- Mouthpiece of a horse curb bit, 400 a year. It lies on tongue and jaw, carries two rollers, joins two cheek sleeves and presses the palate when the bit tips.
- Datum: middle of the mouth on the bar axis; Y along the bar, Z up, X to the rear.
- Sleeves: 13 mm outside, 46.5 mm long, upright at y = ±70, centred on the bar axis and welded on.
- Rollers: bore 10.5 mm, 27.5 mm long, 12.6 mm across their ends. Each turns freely between y = 30 and 57.9.
- Collars: bore 9.00 mm, 3 mm long, pressed on from outside, inner face at y = 57.9.
- Tongue room: at least 25 mm wide at the axis and 30 mm high.
- The top stands 60 to 89 mm above the axis.
- Load per side: 430 N rearward at the sleeve, or 18 N·m of twist.
- Saliva and rinsing; rust is welcome.

Arch, palate piece and bars carry one load path, so I make them one piece, with welds only at the sleeves. Investment casting in weldable steel G20Mn5, normalised to 300 MPa yield, gives the curved shape from a two-part wax die.

The heels stand 30 mm apart and the arch clears 34 mm above the axis. It thins from 11 mm at its feet to 7 mm at the crown. A 5 mm spoon with a window rises to 71 mm. It curls back, so its curved front meets the palate rather than its edge.

The bars are turned after casting. A 10.2 mm core gives the rollers 0.3 mm of clearance. With the jaw under the heels it sees 430 × 40/104 = 165 MPa. A shoulder at y = 57.9 locates the collar, and the 9.03 mm spigot gives 0.03 mm of interference. Under full twist the spigot reaches 125 MPa in shear. Its end is coped to 6.5 mm radius, so the sleeve seats squarely for welding.

CAD program (build123d, mm):

```python
"""Port. Port, heels and both bars in one piece: each bar is turned to core and spigot, and coped to its sleeve."""

from math import sqrt
from build123d import *

MOUTH = 127
SLEEVE_D = 13
SLEEVE_L = 46.5
CHEEK_Y = (MOUTH + SLEEVE_D) / 2
BAR_D, RIM_R = 12.6, 0.4  # heels, collars and the rollers' ends
HEEL_IN, HEEL_OUT, HEEL_BLEND = 15, 30, 3.5
ROLLER_L = 27.5
ROLLER_GAP = 0.2
CORE_D = 10.2
CORE_R = 0.4
SPIGOT_D = 9.03
SPIGOT_R = 0.2
COLLAR_Y = HEEL_OUT + ROLLER_L + 2 * ROLLER_GAP
CAST_END = CHEEK_Y - 2  # the bars as cast, before they are turned and coped
BOW_R, BOW_CROWN = 62, 29.5
BOW_X = sqrt(BOW_R**2 - BOW_CROWN**2)
ARCH = [
    ((16.5, 0), (27, 0), 11),
    ((16.3, 7), (26, 7), 10),
    ((15, 14.5), (25, 15), 8.5),
    ((13, 22), (24, 25), 7.6),
    ((10, 29), (19.5, 37.5), 7.2),
    ((5.5, 33), (11.5, 46), 7.1),
    ((0, 34), (0, 50), 7),
]
ARCH_EDGE = 0.36  # the radius beside its flat faces, as a share of the thickness
SPOON_T, SPOON_EDGE, WING_R, WINDOW_R = 5, 1.5, 2, 0.5  # its back is like its front
SPOON_FRONT = BOW_R + 3.3  # nearly flush with the arch's front
SPOON_ROOT, SPOON_NECK, SPOON_WING, SPOON_TIP = (7.5, 44), (7, 50), (17, 57), (0, 71)
WINDOW_FOOT, WINDOW_WAIST, WINDOW_WING, WINDOW_TOP = (0, 55), (3, 60.5), (10, 62), (0, 67)


def on_bow(y, z):
    return Vector(BOW_X - sqrt(BOW_R**2 - (z - BOW_CROWN) ** 2), y, z)


def flipped(point):
    return -point[0], point[1]


def make_spoon():
    with BuildPart() as spoon:
        with BuildSketch(Plane.YZ) as outline:
            with BuildLine():
                neck = Line(SPOON_ROOT, SPOON_NECK)
                TangentArc(SPOON_NECK, SPOON_WING, tangent=neck % 1)
                mirror(about=Plane.YZ)
                ThreePointArc(SPOON_WING, SPOON_TIP, flipped(SPOON_WING))
                Line(SPOON_ROOT, flipped(SPOON_ROOT))
            make_face()
            fillet(outline.vertices().group_by(Axis.Y)[-1], WING_R)
        extrude(amount=BOW_R / 2, both=True)
        with BuildSketch(Plane.XZ), Locations((BOW_X, BOW_CROWN)):
            Circle(SPOON_FRONT)
            Circle(SPOON_FRONT - SPOON_T, mode=Mode.SUBTRACT)
        extrude(amount=HEEL_OUT, both=True, mode=Mode.INTERSECT)
        rims = spoon.faces().sort_by(SortBy.AREA)[-2:].edges()
        fillet([e for e in rims if e.center().Z > SPOON_ROOT[1] + 1], SPOON_EDGE)
        with BuildSketch(Plane.YZ) as window:
            with BuildLine():
                ThreePointArc(WINDOW_FOOT, WINDOW_WAIST, WINDOW_WING)
                mirror(about=Plane.YZ)
                ThreePointArc(WINDOW_WING, WINDOW_TOP, flipped(WINDOW_WING))
            make_face()
            fillet(window.vertices(), WINDOW_R)
        extrude(amount=BOW_R / 2, both=True, mode=Mode.SUBTRACT)
        fillet([e for f in spoon.faces() for rim in f.inner_wires() for e in rim.edges()], WINDOW_R)
    return spoon.part


def make_port_casting():
    spoon = make_spoon()
    with BuildPart() as casting:
        for inner, outer, thick in ARCH + [(flipped(a), flipped(b), t) for a, b, t in ARCH[-2::-1]]:
            span = on_bow(*outer) - on_bow(*inner)
            middle = on_bow((inner[0] + outer[0]) / 2, (inner[1] + outer[1]) / 2)
            with BuildSketch(Plane(middle, x_dir=span, z_dir=Vector(1, 0, 0).cross(span))):
                RectangleRounded(span.length, thick, ARCH_EDGE * thick)
        arch = loft()
        with BuildSketch():
            with BuildLine():
                nose = CenterArc((0, HEEL_IN + BAR_D / 2), BAR_D / 2, -90, 90)
                Polyline(nose @ 1, (BAR_D / 2, CAST_END), (0, CAST_END), nose @ 0)
            make_face()
            mirror(about=Plane.XZ)
        heels = revolve(axis=Axis.Y)
        fillet(new_edges(arch, heels, combined=casting.part), HEEL_BLEND)
        add(spoon)
    return casting.part


casting = make_port_casting()
with BuildPart() as port:
    add(casting)
    with BuildSketch():
        with BuildLine():
            rim = CenterArc((BAR_D / 2 - RIM_R, HEEL_OUT - RIM_R), RIM_R, 15, 75)
            core = FilletPolyline(rim @ 1, (CORE_D / 2, HEEL_OUT), (CORE_D / 2, COLLAR_Y), radius=CORE_R)
            spigot = FilletPolyline(core @ 1, (SPIGOT_D / 2, COLLAR_Y), (SPIGOT_D / 2, CHEEK_Y), radius=SPIGOT_R)
            Polyline(spigot @ 1, (BAR_D, CHEEK_Y), (BAR_D, HEEL_OUT), rim @ 0)
        make_face()
        mirror(about=Plane.XZ)
    revolve(axis=Axis.Y, mode=Mode.SUBTRACT)
    with Locations((0, -CHEEK_Y), (0, CHEEK_Y)):
        Cylinder(SLEEVE_D / 2, SLEEVE_L, mode=Mode.SUBTRACT)

result = port.part
```
